A heavy screw jack has to swing on a pivot behind its housing. This part joins the housing to the two ears that hold the pivot.

- The housing's foot is 150 x 190 mm, with four M12 threads, 23 mm deep, at 110 x 150 mm.
- The ears are 20 mm thick. Their middles are 18 mm each side of the jack's axis, spaced along the 190 mm direction, and each is 90 mm wide where it meets this part.
- The pivot's axis is 60 mm behind the housing's foot.
- The jack pushes with 21 kN and pulls with 12 kN in each cycle, and can peak at 37 kN either way.
- The housing must come off for repair with the ears left in place.

120 a year.

In push the housing's foot bears straight on this part, so pull decides the thickness. The bolts are 75 mm from the axis and the ears' outer faces 28, which leaves a lever of 47 mm. At the 37 kN peak each side bends with 18.5 kN x 47 mm = 870 N m. Counting only the ears' 90 mm of width, a 20 mm plate sees 145 MPa, which S235 stands; at the working 12 kN it is 47 MPa.

The outline follows the housing's foot, 150 x 190 mm, with corners of 10 mm radius. It is laser-cut, holes included: four of 14 mm on the 110 x 150 pattern, with room for the M12 bolts after the ears' welds have pulled the plate a little. The bolts go in from the ear side, well clear of the ears, so the jack can be unbolted.

The part in FreeCAD (millimetres):

```python
"""Jack base."""

import FreeCAD as App
import Part
from FreeCAD import Vector

JACK_BASE = (150, 190, 20)
JACK_HOLES = (110, 150)


def corners(a, b):
    return [(i * a / 2, j * b / 2) for i in (-1, 1) for j in (-1, 1)]


def plate(w, h, t, r):
    """A flat plate about the origin."""
    box = Part.makeBox(w, h, t, Vector(-w / 2, -h / 2, -t / 2))
    upright = [e for e in box.Edges if e.BoundBox.ZLength > t / 2]
    return box.makeFillet(r, upright)


def holes(shape, d, points):
    """Holes right through."""
    box = shape.BoundBox
    tools = [
        Part.makeCylinder(d / 2, box.ZLength + 2, Vector(x, y, box.ZMin - 1))
        for x, y in points
    ]
    return shape.cut(tools)


p = plate(*JACK_BASE, 10)
p = holes(p, 14, corners(*JACK_HOLES))

result = p
Part.show(result)
```
